This screw turns a worm wheel's rotation into the stroke of a bed actuator. Take the front face of its thrust bearing as zero.

Ahead of it, an acetal nut with a right-handed Tr14x3 thread, 33 mm long, travels so that its rear end lies between 4.5 and 209.5 mm. The rod round the screw has a 19 mm bore, and the clevis plugging it comes as near as 248 mm.

Behind zero come the bearing, 10 mm bore and 14 mm wide, and a driver 15 mm long that brings in the torque through a 10 mm bore with flats 8.4 mm apart. Both must be held on the screw. Behind the driver, the wheel leaves a recess 7 mm deep, 15.6 mm across for the first 4.5 mm.

The push is 3,500 N toward the bearing, at 4.6 N m. A failed switch can pull the screw forward with 4.8 kN. It runs enclosed and greased for life. We build 50,000 a year.

The nut's travel fixes the threaded length. Fully out, its front end is 242.5 mm ahead of the bearing. The screw ends at 245.5 mm, so the whole nut stays engaged, and 2.5 mm remain to the clevis.

I turn it from C45 bar, cut the thread and polish the flanks, since a rough flank would wear the acetal. A 5 mm neck, 10.4 mm across, lets the threading tool run out. A 3 mm collar behind it seats the bearing, and the retracted nut stops 1.5 mm short of that collar. Under full push the neck sees 3,500 N / 85 mm² = 41 MPa of compression, and the 4.6 N m adds 4,600 N mm / 221 mm³ = 21 MPa of shear: together √(41² + 3 × 21²) = 55 MPa.

The 10 mm journal carries bearing and driver, with flats milled 8.4 mm apart for the torque. It ends 3 mm inside the driver, so that a thin M8 nut clamps driver and bearing and not the journal's own shoulder. That nut fits the wheel's recess. The 6.4 mm relief before its thread is the weakest section: 4,800 N / 32 mm² = 150 MPa if a switch fails.

CAD program (build123d, mm):

```python
"""Lead screw, along z from its front end (z = 0) back; the bearing's front face, the brief's zero, is at z = 245.5.

SCREW_X, BEARING_X and TAIL_X are places along the actuator, counted back from its housing's nose.
"""

from math import radians, tan
from build123d import *

SCREW_X = -99.5
SCREW_D = 14
LEAD = 3
SCREW_ROOT = 10.5
BEARING_X = 146
BEARING_BORE = 10
BEARING_W = 14
SCREW_COLLAR, RUNOUT_L, SCREW_FLATS, TAIL_D, TAIL_L, TAIL_RELIEF_D, TAIL_RELIEF_L = 3, 5, 8.4, 8, 8.5, 6.4, 2.5
DRIVER_L = 15
TAIL_X = BEARING_X + BEARING_W + DRIVER_L - 3
BASE = (Align.CENTER, Align.CENTER, Align.MIN)


def turned(*outline):
    """A body of revolution about z from (diameter, z) corners."""
    with BuildPart() as part:
        with BuildSketch(Plane.XZ):
            Polygon(*[(d / 2, z) for d, z in outline], align=None)
        revolve(axis=Axis.Z)
    return part.part


def grooves(pitch_d, width, floor_d, open_d, flank, lead, start, turns):
    """The turns of a right-handed thread groove that has this width at the pitch diameter."""
    floor, mouth = (width / 2 + way * abs(d - pitch_d) / 2 * tan(radians(flank)) for d, way in ((floor_d, -1), (open_d, 1)))
    with BuildPart() as turn:
        with BuildLine():
            Helix(lead, lead, pitch_d / 2)
        with BuildSketch(Plane.XZ):
            Polygon((floor_d / 2, -floor), (open_d / 2, -mouth), (open_d / 2, mouth), (floor_d / 2, floor), align=None)
        sweep(is_frenet=True)
    return [Pos(0, 0, start + k * lead) * turn.part for k in range(turns)]


shoulder, tail = BEARING_X - SCREW_X, TAIL_X - SCREW_X
thread_end, neck = shoulder - SCREW_COLLAR - RUNOUT_L, SCREW_ROOT - 0.1
with BuildPart() as part:
    add(turned((0, 0), (SCREW_D - 4, 0), (SCREW_D, 2), (SCREW_D, thread_end), (0, thread_end)))
    add(grooves(SCREW_D - LEAD / 2, LEAD / 2, SCREW_ROOT, SCREW_D + 0.4, 15, LEAD, -LEAD, int(thread_end / LEAD) + 3), mode=Mode.SUBTRACT)
    add(turned((0, thread_end), (neck, thread_end), (neck, shoulder - SCREW_COLLAR), (SCREW_D, shoulder - SCREW_COLLAR), (SCREW_D, shoulder),
               (BEARING_BORE, shoulder), (BEARING_BORE, tail - 0.5), (BEARING_BORE - 1, tail), (TAIL_RELIEF_D, tail), (TAIL_RELIEF_D, tail + TAIL_RELIEF_L),
               (TAIL_D, tail + TAIL_RELIEF_L), (TAIL_D, tail + TAIL_L - 0.8), (TAIL_RELIEF_D, tail + TAIL_L), (0, tail + TAIL_L)))
    with Locations(*[(way * (SCREW_FLATS / 2 + 1), 0, shoulder + BEARING_W - 0.5) for way in (1, -1)]):
        Box(2, SCREW_D, DRIVER_L, align=BASE, mode=Mode.SUBTRACT)

result = part.part
```
